Under each rope sheave of a lifting beam, the beam's 12 mm top plate is pulled upward with 16 kN through a sheave fork 220 mm wide, and needs support across the beam. The side plates' inner faces are 532 mm apart and are welded to the top plate along the upper corners; a moving nut bracket passes below, its highest point 113 mm under the top plate's lower face. Four are wanted a year.

A cross rib carries the pull to both side plates. It fills the 532 mm between them and is welded to them and to the top plate.

The room below allows 113 mm; a depth of 80 mm leaves 33 mm over the passing bracket. The load spread over 220 mm gives 8,000 × (266 − 55) = 1.69 kN m at the middle. With a 160 mm strip of the top plate working as its flange, an 80 × 10 mm rib sees about 75 MPa at its lower edge, low for S355.

The two upper corners are cut off by 20 mm, so the long seams between top plate and sides run through without a crossing weld. With no holes or bends, the rib is a single laser-cut outline.

The part in CadQuery (millimetres):

```python
"""Stiffener."""

import cadquery as cq

BEAM_X = 274
SIDE_T = 8
HANGER_T = 10

INSIDE_X = BEAM_X - SIDE_T

result = (
    cq.Workplane("XY", origin=(0, -80, 0))
    .box(2 * INSIDE_X, 80, HANGER_T, centered=(True, False, False))
    .edges("|Z")
    .edges(">Y")
    .chamfer(20)
)
```
